- Supports the outer end of the shaft that drives the belt along a palletizer's arm.
- Stands on a 10 mm steel shelf, reached from below. The shaft's axis lies 64 mm above it.
- Datum along the shaft: the face that carries the bearing.
- Bearing: flanged unit for a 25 mm shaft, flange 130 x 68 mm, two M12 bolts 99 mm apart on a level line. Its balls run 16 mm in front of the datum.
- Behind the datum the shaft grows to 32 mm, from 17 mm on. The gearbox that drives it begins about 100 mm behind.
- Load: 2.7 kN level along the arm, from a belt pull of 2 kN on an overhung pulley.
- It must line up with the gearbox and return to the same place after service.
- The shelf is free for 90 mm to each side of the axis.
- 60 a year.

The load lies in the plane of the bearing's flange, so a single upright plate is stiff where it counts and needs no ribs. It is laser-cut from 20 mm S235, drilled, tapped and zinc-plated.

Its width of 136 mm covers the 130 mm flange. It rises 40 mm above the axis, 6 mm beyond the bearing's body, with rounded shoulders. The 40 mm hole clears the 32 mm part of the shaft by 4 mm all round.

The thickness comes from the foot: M8 threads and 8 mm dowels enter the edge from below, and 20 mm leaves 6 mm of steel on each side.

The belt tips the stand with 2,700 N x 64 mm = 173 N m. Four screws at ±18 and ±54 mm hold it, the outer ones with about 1.4 kN each. Two dowels, reamed together with the shelf once the shaft runs true, keep the place.

The model, in FreeCAD:

```python
"""Reach stand."""

import FreeCAD as App
import Part
from FreeCAD import Vector
from math import radians, tan

Y, Z = Vector(0, 1, 0), Vector(0, 0, 1)


def row(pitch, count):
    """Evenly spaced places, centred on 0."""
    return [pitch * (k - (count - 1) / 2) for k in range(count)]


PITCH = {4: 0.7, 5: 0.8, 6: 1, 8: 1.25, 10: 1.5, 12: 1.75, 16: 2}  # ISO 261, coarse
DOWEL_D = 8
DOWEL_OUT = 8
DOWEL_ROOM = 2
DRILL_POINT = 118
FLANGE_BEARING = {"bolts": 99}  # UCFL205
REACH_BOX = {"half": 64}
STAND_W = 136
STAND_T = 20
STAND_HOLE = 40
STAND_TOP = 40
REACH_STAND_SCREWS = row(36, 4)
REACH_STAND_DOWELS = row(72, 2)


def drill(shape, points, d):
    """Holes right through, along z."""
    return shape.cut([Part.makeCylinder(d / 2, STAND_T + 2, Vector(x, y, -1), Z) for x, y in points])


def bore(shape, places, d, depth):
    """Holes from each place along y."""
    return shape.cut([Part.makeCylinder(d / 2, depth, at, Y) for at in places])


def tap(shape, places, d, depth):
    """Blind threads; the core hole goes three pitches further."""
    shape = bore(shape, places, d - PITCH[d], depth + 3 * PITCH[d])
    return bore(shape, places, d, depth)


def dowel_holes(shape, places, depth):
    """Blind and reamed; they end in the drill's point."""
    shape = bore(shape, places, DOWEL_D, depth + DOWEL_ROOM)
    point = DOWEL_D / 2 / tan(radians(DRILL_POINT / 2))
    return shape.cut([Part.makeCone(DOWEL_D / 2, 0, point, at + Y * (depth + DOWEL_ROOM), Y) for at in places])


def bearing_stand(height, top, screws, dowels):
    """The shaft's axis is the z axis, and y is up. The flange bearing sits on the face z = STAND_T, the brief's datum; z = 0 is the back."""
    stand = Part.makeBox(STAND_W, height + top, STAND_T, Vector(-STAND_W / 2, -height, 0))
    corners = [
        e for e in stand.Edges
        if abs(e.CenterOfMass.y - top) < 1e-6 and abs(e.CenterOfMass.z - STAND_T / 2) < 1e-6
    ]
    stand = stand.makeFillet(top - 1, corners)
    stand = drill(stand, [(0, 0)], STAND_HOLE)
    stand = drill(stand, [(x, 0) for x in row(FLANGE_BEARING["bolts"], 2)], 12)
    stand = tap(stand, [Vector(x, -height, STAND_T / 2) for x in screws], 8, 20)
    stand = dowel_holes(stand, [Vector(x, -height, STAND_T / 2) for x in dowels], DOWEL_OUT)
    return stand.removeSplitter()


result = bearing_stand(REACH_BOX["half"], STAND_TOP, REACH_STAND_SCREWS, REACH_STAND_DOWELS)
Part.show(result)
```
